This piece bolts a 750 W servo motor to a machine and carries the shaft's fixed bearing. Datum: mounting face, z rearwards.
- Machine: 80 square; pilot 70 h7, 3 high; four M6 on a 90 circle at 45°, heads on the motor's side.
- Frame from z = 20: bore 73 H7, 2.5 deep; outline square with flats 51 wide and corner grooves R6.5. M4 screws arrive at (-21, 35.5) and each quarter turn, ending at z = 9.
- Bearing 42 x 12, front at z = 0.5. Behind it a clamping ring, 61 x 3, must press on the bearing. It is tapped M3 at 0°, 120° and 240° on a 55 circle; M3 x 14 pan screws come from the front.
- Shaft: 20. A circlip 27 across turns ahead of the bearing, to z = -0.7.
- Winding heads, 68 across, start at z = 16.5.
- Bearing load: 541 N across, 207 N along.
- Splashed, except at the shaft; 100 °C; 30,000 a year.

The shape opens to front and rear, so it is die cast in A380, and only fits and faces are turned.

The bearing sits in a hub with a 3 mm wall, against a shoulder from 37 to 42 mm across. The 37 mm relief ahead of it clears the turning circlip. The hub ends at z = 12.25, 0.25 short of the bearing's rear face, so the clamping ring meets the bearing first.

A 3 mm web with six ribs carries the hub. In front of the web, a gutter between pilot and nose sinks the M3 heads below the pilot's face. Behind it, a 70.2 mm room clears ring and winding.

The plate is 8 mm thick under the M6 heads, and the corner grooves start behind it. M4 threads run 13 mm deep, for 11 mm of screw. The four lobes without a screw are cored, to avoid thick, porous metal. A 20.6 mm hole leaves 0.3 mm round the shaft.

CAD program (FreeCAD, mm):

```python
"""Front flange."""

import math

import FreeCAD as App
import Part
from FreeCAD import Vector

FLANGE, PLATE_T, PLATE_R = 80, 8, 5
PILOT_D, PILOT_H, PILOT_BORE = 70, 3, 62
BOLT_CIRCLE, BOLT_HOLE = 90, 7
NOSE_D, NOSE_Z, GUTTER_Z, SCALLOP_R = 48, -2.5, 0.5, 4.5  # the raised middle, the floor of the gutter round it, and its scallops at the screws
FLAT = 51
GROOVE_R = 6.5
EDGE_R = 1.5
FRAME_Z = 20
LOBE_X, LOBE_Y = 21, 35.5  # a screw in a lobe
STOCK, DRAFT, CORE_DRAFT, CAST_R = 0.5, 1, 2, 1
LEAD_IN, SLIP = 0.4, 0.02  # chamfer and play of spigots and seats
PITCH = {2: 0.4, 3: 0.5, 4: 0.7, 6: 1}
CLEAR = {2: 2.2, 3: 3.4, 4: 4.5}
SPIGOT_H = 2
FRONT_BEARING, FRONT_BEARING_Z = (20, 42, 12, 27), 0.5  # 6004, fixed
RETAINER_CIRCLE = 55
RETAINER_Z = FRONT_BEARING_Z + FRONT_BEARING[2]
RETAINER_SEAT_D, RETAINER_SEAT_Z = 6, GUTTER_Z + 1  # the heads are sunk, and the screws end flush with the retainer
SHAFT_HOLE, LIP_Z, LIP_RELIEF = 20.6, -1.3, 37
HUB_D, HUB_Z, FLANGE_WEB_Z = 48, RETAINER_Z - 0.25, 3.5  # the retainer nips the outer ring by 0.07 to 0.31
WINDING_ROOM, FLANGE_RIB, BOSS_D = 70.2, 2.5, 6.6
THROUGH_TAP = 13
FRAME_STEP = 73
ORIGIN, AXIS = Vector(0, 0, 0), Vector(0, 0, 1)


def polar(radius, angle):
    return radius * math.cos(math.radians(angle)), radius * math.sin(math.radians(angle))


def circle_of(diameter, count, start=0):
    return [polar(diameter / 2, start + k * 360 / count) for k in range(count)]


def pinwheel(x, y):
    return [(x, y), (-y, x), (-x, -y), (y, -x)]


def lean(height, angle):
    """How far a wall of that height leans at that draft."""
    return height * math.tan(math.radians(angle))


THROUGH_SCREWS = pinwheel(-LOBE_X, LOBE_Y)
COVER_SCREWS = pinwheel(LOBE_X, LOBE_Y)
BOLT_HOLES, RETAINER_SCREWS = circle_of(BOLT_CIRCLE, 4, 45), circle_of(RETAINER_CIRCLE, 3)


def rounded(points, z=0):
    """A flat outline at height z; a third number rounds that corner."""
    count = len(points)
    corners = []
    for k, (x, y, *radius) in enumerate(points):
        corner = Vector(x, y, z)
        if not radius:
            corners.append([corner])
            continue
        r = radius[0]
        x0, y0 = points[k - 1][:2]
        x1, y1 = points[(k + 1) % count][:2]
        before = (Vector(x0, y0, z) - corner).normalize()
        after = (Vector(x1, y1, z) - corner).normalize()
        half = before.getAngle(after) / 2
        reach = r / math.tan(half)
        middle = corner + (before + after).normalize() * (r / math.sin(half) - r)
        corners.append([corner + before * reach, middle, corner + after * reach])
    edges = []
    for k, corner in enumerate(corners):
        if len(corner) == 3:
            edges.append(Part.Arc(*corner).toShape())
        edges.append(Part.makeLine(corner[-1], corners[(k + 1) % count][0]))
    return Part.Wire(edges)


def revolved(points):
    """An outline of (radius, z), revolved about z."""
    half_section = Part.Face(rounded(points)).rotated(ORIGIN, Vector(1, 0, 0), 90)
    return half_section.revolve(ORIGIN, AXIS, 360)


def drafted(bottom, top):
    """The solid with straight walls between two outlines."""
    return Part.makeLoft([bottom, top], True, True)


def rectangle(length, width, *radius):
    x, y = length / 2, width / 2
    return [(x, y, *radius), (-x, y, *radius), (-x, -y, *radius), (x, -y, *radius)]


def slot(length, width, z):
    """A slot along x; the length is from centre to centre."""
    c, r = length / 2, width / 2
    return Part.Wire([
        Part.makeLine(Vector(-c, -r, z), Vector(c, -r, z)),
        Part.Arc(Vector(c, -r, z), Vector(c + r, 0, z), Vector(c, r, z)).toShape(),
        Part.makeLine(Vector(c, r, z), Vector(-c, r, z)),
        Part.Arc(Vector(-c, r, z), Vector(-c - r, 0, z), Vector(-c, -r, z)).toShape(),
    ])


def polar_copies(shape, radius, count):
    moved = shape.translated(Vector(radius, 0, 0))
    return [moved.rotated(ORIGIN, AXIS, k * 360 / count) for k in range(count)]


def body_corners(size, wall=0.0):
    """The outline of the body, or of the room inside a wall."""
    out, flat, edge = size / 2 - wall, FLAT / 2 - wall, max(EDGE_R - wall, 1)
    quarter = [(out, flat, edge), (flat, flat, GROOVE_R + wall), (flat, out, edge)]
    return [(*pinwheel(x, y)[k], r) for k in range(4) for x, y, r in quarter]


def drill_depth(size, thread):
    return thread + 3 * PITCH[size]


def tapped_hole(size, thread):
    """A blind tapped hole that runs down from z = 0."""
    core, depth = (size - PITCH[size]) / 2, drill_depth(size, thread)
    return revolved([(0, 0), (size / 2, 0), (size / 2, -thread), (core, -thread), (core, -depth), (0, -depth - lean(core, 31))])


def cored_hole(mouth, depth, draft=CORE_DRAFT):
    """The room that a tapered core pin leaves, down from z = 0."""
    return revolved([(0, 0), (mouth / 2, 0), (mouth / 2 - lean(depth, draft), -depth, CAST_R), (0, -depth)])


def spigot_cut(diameter, root, tip, out=60):
    """What is turned away round a spigot and from the face that it stands on."""
    r, way = diameter / 2, math.copysign(1, tip - root)
    return revolved([(out, root), (r, root), (r, tip - way * LEAD_IN), (r - LEAD_IN, tip), (r - 5, tip), (r - 5, tip + way), (out, tip + way)])


def facing_up(points, z):
    return [Vector(x, y, z) for x, y in points]


def flange_casting():
    face, back, tip, hub = -STOCK, FRAME_Z + STOCK, FRAME_Z + SPIGOT_H + STOCK, HUB_Z + STOCK
    room, seat = WINDING_ROOM / 2, FRONT_BEARING[1] / 2 - STOCK + 0.1

    inset = lean(PLATE_T - face, DRAFT)
    plate = drafted(rounded(rectangle(FLANGE, FLANGE, PLATE_R), face),
                    rounded(rectangle(FLANGE - 2 * inset, FLANGE - 2 * inset, PLATE_R - inset), PLATE_T))
    body = drafted(rounded(body_corners(FLANGE), face),
                   rounded(body_corners(FLANGE, lean(back - face, DRAFT)), back))
    pilot = revolved([(0, -PILOT_H - STOCK), (PILOT_D / 2 + 0.4, -PILOT_H - STOCK), (PILOT_D / 2 + 0.6, face), (0, face)])
    step = revolved([(0, back), (FRAME_STEP / 2 + 0.6, back), (FRAME_STEP / 2 + 0.4, tip), (0, tip)])
    cast = plate.multiFuse([body, pilot, step]).removeSplitter()

    # gutter between pilot and nose
    cast = cast.cut(revolved([(0, -PILOT_H - STOCK), (PILOT_BORE / 2, -PILOT_H - STOCK), (PILOT_BORE / 2 - 0.3, GUTTER_Z, 0.4), (NOSE_D / 2 + 0.3, GUTTER_Z, 0.4),
                              (NOSE_D / 2, NOSE_Z - STOCK), (0, NOSE_Z - STOCK)]))

    # scallops in the nose
    bottom = -PILOT_H - STOCK
    depth = GUTTER_Z - bottom
    inside = Part.makeCylinder(RETAINER_CIRCLE / 2, depth, Vector(0, 0, bottom))
    for p in facing_up(RETAINER_SCREWS, bottom):
        cast = cast.cut(Part.makeCone(SCALLOP_R + lean(depth, 4), SCALLOP_R, depth, p).common(inside))
    for p in facing_up(RETAINER_SCREWS, RETAINER_SEAT_Z - 2):
        cast = cast.cut(Part.makeCone(RETAINER_SEAT_D / 2 + 0.1, RETAINER_SEAT_D / 2, 2, p))

    # room for the end windings, round the bearing's hub
    cast = cast.cut(revolved([(0, tip), (room, tip), (room - lean(tip - FLANGE_WEB_Z, CORE_DRAFT), FLANGE_WEB_Z, 1.5), (HUB_D / 2 + 0.5, FLANGE_WEB_Z, 1.5),
                              (HUB_D / 2, hub), (0, hub)]))
    root = FLANGE_WEB_Z - 1
    length, width, inset = room - HUB_D / 2 + 1, FLANGE_RIB + 0.7, lean(7, 3)
    rib = drafted(rounded(rectangle(length, width), root),
                  rounded(rectangle(length - 2 * inset, width - 2 * inset), root + 7))
    ribs = polar_copies(rib, (HUB_D / 2 + room) / 2 - 0.5, 6)

    # bosses for the retainer's screws
    boss = drafted(slot(4, BOSS_D + 1.2, root), slot(4, BOSS_D + 1.2 - 2 * lean(hub - root, 3), hub))
    bosses = polar_copies(boss, RETAINER_CIRCLE / 2 - 2, len(RETAINER_SCREWS))
    cast = cast.multiFuse(ribs + bosses).removeSplitter()

    cast = cast.cut(revolved([(0, hub), (seat, hub), (seat - 0.55, FRONT_BEARING_Z + STOCK, 0.8), (LIP_RELIEF / 2 - STOCK, FRONT_BEARING_Z + STOCK), (LIP_RELIEF / 2 - 0.7, LIP_Z + STOCK, 0.8),
                              (SHAFT_HOLE / 2 - 0.4, LIP_Z + STOCK), (SHAFT_HOLE / 2 - 0.7, NOSE_Z - STOCK), (0, NOSE_Z - STOCK)]))
    for p in facing_up(COVER_SCREWS, back):  # the lobes without a screw are cored out
        cast = cast.cut(cored_hole(4.6, 16, 3).translated(p))
    for p in facing_up(THROUGH_SCREWS, back):  # leads for the drills
        cast = cast.cut(cored_hole(3.2, 15.5, 1.5).translated(p))
    for p in facing_up(BOLT_HOLES, face):
        cast = cast.cut(Part.makeCone(BOLT_HOLE / 2 - 0.6, BOLT_HOLE / 2 - 0.3, PLATE_T - face, p))
    return cast


seat = FRONT_BEARING[1] / 2
flange = flange_casting()
flange = flange.cut(spigot_cut(PILOT_D, 0, -PILOT_H))
flange = flange.cut(spigot_cut(FRAME_STEP - SLIP, FRAME_Z, FRAME_Z + SPIGOT_H))
flange = flange.cut(revolved([(0, HUB_Z + 1), (32, HUB_Z + 1), (32, HUB_Z), (seat + LEAD_IN, HUB_Z), (seat, HUB_Z - LEAD_IN), (seat, FRONT_BEARING_Z), (LIP_RELIEF / 2, FRONT_BEARING_Z),
                              (LIP_RELIEF / 2, LIP_Z), (SHAFT_HOLE / 2, LIP_Z), (SHAFT_HOLE / 2, NOSE_Z), (NOSE_D / 2 + 1, NOSE_Z), (NOSE_D / 2 + 1, NOSE_Z - 1), (0, NOSE_Z - 1)]))
for p in facing_up(BOLT_HOLES, -10):
    flange = flange.cut(Part.makeCylinder(BOLT_HOLE / 2, 40, p))
for p in facing_up(RETAINER_SCREWS, -10):
    flange = flange.cut(Part.makeCylinder(CLEAR[3] / 2, 40, p))
for p in facing_up(THROUGH_SCREWS, FRAME_Z):
    flange = flange.cut(tapped_hole(4, THROUGH_TAP).translated(p))

result = flange.removeSplitter()
Part.show(result)
```
